Background: a light robot arm stands on a turntable made of two stacked plates. This is the lower one, which runs on rollers. All positions are from the turning axis.

- Four fixed rollers, 4 mm wide, carry it from below at a radius of 50 mm. Their axle screws reach out to 54.4 mm.
- A hub 28.5 mm across supports its centre. Four M3 screws on a 14 mm circle, at 0, 90, 180 and 270 degrees, go down through plate and hub into the horn of the servo that turns them, and the centre must stay open for 6 mm.
- The upper plate rests on 6 mm spacers round five M3 screws at a radius of 61 mm, at 0, 75, 140, 220 and 285 degrees. Their nuts, 6.4 mm over corners, hang below.
- With the arm stretched out right over one roller, that roller bears about 36 N.
- It turns 90 degrees either way. Six a year.

The plate needs one flat, smooth face for the rollers and a pattern of holes. That is a laser-cut disc: 5052 sheet, 1.52 mm thick, with no bends. Deburring keeps the edges clean, and anodising gives the rollers a harder track.

Thin sheet is enough. A roller's 36 N acts 36 mm outside the hub's edge, which makes 1.3 N m. Over the disc's width of 131 mm there, that averages about 26 MPa, but it gathers toward the hub. Even if a strip no wider than the hub took it all, that strip would see about 120 MPa, still below the 190 MPa or so at which this alloy yields in the H32 temper.

The disc is 134 mm across, which leaves 4.3 mm of metal outside the screw holes. The nuts reach in to about 57.8 mm and so pass outside the rollers' axle screws with 3.4 mm to spare.

All screw holes are 3.4 mm. The four screws place the disc on the hub's flat top. Their play lets it sit a few tenths of a millimetre off centre, which a flat track allows, so the 6 mm centre hole is only a way through and needs no fit.

The model, in build123d:

```python
"""Lower disc."""

import math
from build123d import *

T = 1.52
M3_CLEAR = 3.4
HORN_WAY = 6
DISC_D = 134
DISC_BOLT_R = 61


class Servo:
    """Sizes of a hobby servo; heights are measured down from the face of its horn."""

    def __init__(self, length, width, nose, ears, holes, top, ear_top, ear_bottom, bottom, horn_d, horn_pcd, horn_t):
        self.length, self.width, self.nose, self.ears, self.hole_pitch = length, width, nose, ears, holes
        self.horn_d, self.horn_pcd, self.horn_t = horn_d, horn_pcd, horn_t
        self.top, self.ear_top, self.ear_bottom, self.bottom = top, ear_top, ear_bottom, bottom
        self.middle = nose - length / 2
        self.holes = [(self.middle + i * holes[0] / 2, j * holes[1] / 2) for i in (-1, 1) for j in (-1, 1)]
        self.horn_holes = [(horn_pcd / 2 * i, horn_pcd / 2 * j) for i, j in ((1, 0), (-1, 0), (0, 1), (0, -1))]


STANDARD = Servo(40, 20, 10, 54, (48, 10), 6.5, 14, 16.5, 43.5, 20, 14, 3)  # with an aluminium horn
CUT = Mode.SUBTRACT


def polar(r, angle):
    return r * math.cos(math.radians(angle)), r * math.sin(math.radians(angle))


DISC_BOLTS = [polar(DISC_BOLT_R, a) for a in (0, 75, 140, 220, 285)]


def horn_pattern(servo):
    with BuildSketch() as pattern:
        Circle(HORN_WAY / 2)  # the open centre
        with Locations(*servo.horn_holes):
            Circle(M3_CLEAR / 2)
    return pattern.sketch


def disc():
    with BuildSketch() as outline:
        Circle(DISC_D / 2)
        with Locations(*DISC_BOLTS):
            Circle(M3_CLEAR / 2, mode=CUT)
    return outline.sketch


with BuildPart() as lower:
    with BuildSketch():
        add(disc())
        add(horn_pattern(STANDARD), mode=CUT)
    extrude(amount=T)

result = lower.part
```
